- A grab handle on the side of a massage robot's cart, for pushing it and lifting it over sills.
- It stands in a recess of the side panel, whose floor is 209 × 40 mm with round ends. The recess's walls lean outward.
- Behind that floor, 171 mm apart along the cart, are two M6 threads in a steel rail. They begin 28.5 mm below the floor and are 8 mm deep. Spacers fill the way between. They are 28 mm across at the rail and 18 mm where they pass through the floor, and end flush with it.
- Load at the middle of the grip: 400 N upward, or 200 N along the cart.
- A whole hand must fit behind it, and no screw head may stand out.
- Wiped daily. 400 a year.

People lift with this, so the grip must be round, strong and clear of the panel. I cast a bow in A356: the shape flows from two feet into the grip, and a sand pattern is cheap enough for 400 a year. Paint gives it a smooth surface.

The grip is about 14 × 18 mm, with the larger size upright, since the lift bends it that way. If I count on no help from the fixed ends, 400 N at the middle of 171 mm gives 17 N m and about 38 MPa, which A356 bears easily. Behind the middle of the grip there are about 32 mm for fingers.

Each foot is 36 mm across, which fits the 40 mm floor and covers the spacer's end. Only that end, 18 mm across, bears it firmly, as the panel round it is thin. The lift acts 40 mm out from the floor, so it pries each foot with 200 N × 40 mm = 8 N m, and over a lever of 9 mm that pulls the screw with 0.9 kN. At the rail it is 200 N × 68.5 mm = 13.7 N m over 14 mm, or 1 kN. A well tightened M6 holds several times that. The M6 head sits 14 mm above the floor in a 12 mm hole, sunk below the foot's top. A 50 mm screw then takes 7.5 mm of the rail's thread.

The model, in CadQuery:

```python
"""Handle."""

import math
import cadquery as cq


def eased(rings, count):
    """So many rings at even steps through the given ones, with the corners cut: a loft through uneven rings bulges."""
    mix = lambda a, b, t: [tuple(u + (v - u) * t for u, v in zip(p, q)) for p, q in zip(a, b)]
    for _ in range(3):
        rings = [rings[0], *[mix(a, b, t) for a, b in zip(rings, rings[1:]) for t in (0.25, 0.75)][1:-1], rings[-1]]
    run = [0]
    for a, b in zip(rings, rings[1:]):
        run.append(run[-1] + sum(map(math.dist, a, b)))
    spaced = []
    for k in range(count):
        s = run[-1] * k / (count - 1)
        i = min(sum(r <= s for r in run), len(run) - 1) - 1
        spaced.append(mix(rings[i], rings[i + 1], (s - run[i]) / (run[i + 1] - run[i])))
    return spaced


def skin(rings):
    """A smooth solid through closed rings. The first and last ring are flat."""
    wires = []
    for ring in rings:
        points = [cq.Vector(*p) for p in ring]
        edge = cq.Edge.makeSpline(points, periodic=True, parameters=list(range(len(points) + 1)))
        wires.append(cq.Wire.assembleEdges([edge]))
    return cq.Solid.makeLoft(wires)


def beam_ring(x, y0, y1, half, power):
    """The bow's section at x: y0 to y1 across, twice half high, an ellipse at power 2 and squarer above."""
    points = []
    for k in range(24):
        c, s = math.cos(math.radians(15 * k + 7.5)), math.sin(math.radians(15 * k + 7.5))
        r = (abs(c) ** power + abs(s) ** power) ** (-1 / power)
        lean = 1 - 0.06 * abs(r * s)  # draft toward both sides of the parting
        points.append((x, (y0 + y1) / 2 + (y1 - y0) / 2 * r * c * lean, half * r * s))
    return points


HANDLE_SPAN = 171
HANDLE_BOSS, HANDLE_H, HANDLE_SEAT, HANDLE_HOLE = 36, 21, 14, 7
HANDLE_ROWS = [(0, 33, 47, 9, 3), (25, 32, 46, 10, 3), (48, 26, 42, 12.5, 3), (66, 12, 32, 16, 3), (78, 3, 21, 15, 2.8), (86, 3, 17, 12, 2.6)]

rows = [(-x, *rest) for x, *rest in HANDLE_ROWS[:0:-1]] + HANDLE_ROWS
ends = [(-HANDLE_SPAN / 2, 0), (HANDLE_SPAN / 2, 0)]

boss = (
    cq.Workplane("XY")
    .polyline([(0, 0), (HANDLE_BOSS / 2, 0), (HANDLE_BOSS / 2, HANDLE_H - 2), (7, HANDLE_H), (0, HANDLE_H + 0.5)])
    .close()
    .revolve(360, (0, 0, 0), (0, 1, 0))
    .edges(cq.selectors.NearestToPointSelector((0, HANDLE_H - 2, 0)))
    .fillet(7)
)

handle = cq.Workplane(obj=skin(eased([beam_ring(*row) for row in rows], 24)))
for x, y in ends:
    handle = handle.union(boss.translate((x, y, 0)))

holes = cq.Workplane("XZ").pushPoints(ends).circle(HANDLE_HOLE / 2).extrude(-40)
seats = cq.Workplane("XZ", origin=(0, HANDLE_SEAT, 0)).pushPoints(ends).circle(12 / 2).extrude(HANDLE_SEAT - 40)

result = handle.cut(holes).cut(seats)
```
